Between a crossed roller bearing and the toothed ring of a strain-wave gear, this part holds both on one axis in a robot's elbow and passes 82 N·m at peak and 147 N·m in an emergency stop. From the bearing's inner end face as zero, the bearing's outer ring is 95 mm across with eight M4 screws on an 83 mm circle that run on through this part, and its inner ring turns within 65.4 mm; the toothed ring, 70 mm across and 7.5 mm thick, seats at 21.8 mm and is held by sixteen M3 screws on a 62 mm circle. The gear's cup turns inside at 50.5 mm diameter, the housing's bore is 95 mm H7, the next piece begins at 26.3 mm, and 300 are needed yearly.

This is a spacer that also centres, so it is turned from 6061-T6 and drilled.

- Its outside is 94.99 mm, 0.01 mm under the housing's bore. A 70 mm recess, 4 mm deep, takes the toothed ring, so the gear is centred from the housing through one piece.
- It is 25.8 mm long. The 0.5 mm left before the next piece ensures that the screws clamp the toothed ring and not the two aluminium faces.
- Sixteen M3 screws hold by friction: 16 × 3.2 kN × 0.15 × 31 mm = 240 N·m, against 147. Their threads are 9 mm deep, three diameters.
- The bore is 68 mm for the first 7 mm, clear of the bearing's turning ring. It then narrows to 54 mm, which clears the cup by 1.75 mm and leaves metal round the M3 threads.
- Eight 4.5 mm holes let the bearing's screws pass.

The part in FreeCAD (millimetres):

```python
"""J3 case, along Z. The bearing's inner end face, the brief's zero, lies at z = -67, and z rises toward the toothed ring."""

import math
import FreeCAD as App
import Part
from FreeCAD import Vector

LEAD_IN = 0.5
CUP_20 = {"od": 70, "bolts": 62, "screws": 16, "start": 11.25, "thread": 3, "depth": 21.3}  # J3; by friction the toothed ring holds 240 N m and the cup's boss 100, its three dowels 105 more, against 147 in an emergency stop
CROSS_55 = {"width": 15}
CROSS_35 = {"od": 95, "outer_bolts": 83, "thread": 4}
BEARING_FACE = -82
CUP_BOSS = -66.5
PITCH = {2.5: 0.45, 3: 0.5, 4: 0.7, 5: 0.8, 6: 1, 8: 1.25, 10: 1.5}
CLEAR = {2.5: 2.9, 3: 3.4, 4: 4.5, 5: 5.5, 6: 6.6, 8: 9, 10: 11}
CENTRED = 0.01  # a spigot that centres a gear set, its bearing or its motor is fine-turned h6, this much under its H7 bore


def polar(r, angle):
    return r * math.cos(math.radians(angle)), r * math.sin(math.radians(angle))


def ring(d, count, start=0):
    """Points on a bolt circle."""
    return [polar(d / 2, start + 360 * k / count) for k in range(count)]


def turned(d, bottom, top):
    return Part.makeCylinder(d / 2, top - bottom, Vector(0, 0, bottom))


def drilled(x, y, z, d, depth):
    return Part.makeCylinder(d / 2, depth, Vector(x, y, z - depth))


def tapped(x, y, z, d, depth):
    pitch = PITCH[d]
    thread = drilled(x, y, z, d, depth)
    run_out = drilled(x, y, z - depth, d - pitch, 2.5 * pitch)
    return thread.fuse(run_out)


def centred(d):
    return d - CENTRED


CASE_FACE = BEARING_FACE + CROSS_55["width"]
SPLINE_3 = CUP_BOSS + CUP_20["depth"]
J3_CASE_END = SPLINE_3 + 4  # case and adapter both centre on the circular spline, and clamp it between them

case = turned(centred(CROSS_35["od"]), CASE_FACE, J3_CASE_END)
for d, bottom, top in [
    (68, CASE_FACE, CASE_FACE + 7),
    (54, CASE_FACE + 7, SPLINE_3),
    (CUP_20["od"], SPLINE_3, J3_CASE_END),
]:
    case = case.cut(turned(d, bottom, top))

# each outer corner has a lead-in
corners = [
    (centred(CROSS_35["od"]), CASE_FACE),
    (centred(CROSS_35["od"]), J3_CASE_END),
    (CUP_20["od"], J3_CASE_END),
    (54, SPLINE_3),
    (54, CASE_FACE + 7),
    (68, CASE_FACE),
]
edges = [
    e
    for e in case.Edges
    if isinstance(e.Curve, Part.Circle)
    and any(abs(e.Curve.Radius - d / 2) < 1e-4 and abs(e.Curve.Center.z - z) < 1e-4 for d, z in corners)
]
case = case.makeChamfer(LEAD_IN, edges)

# bearing screws
holes = [
    drilled(x, y, J3_CASE_END, CLEAR[CROSS_35["thread"]], J3_CASE_END - CASE_FACE)
    for x, y in ring(CROSS_35["outer_bolts"], 8, 22.5)
]
# spline screws
holes += [
    tapped(x, y, SPLINE_3, CUP_20["thread"], 9)
    for x, y in ring(CUP_20["bolts"], CUP_20["screws"], CUP_20["start"])
]

result = case.cut(holes)
Part.show(result)
```
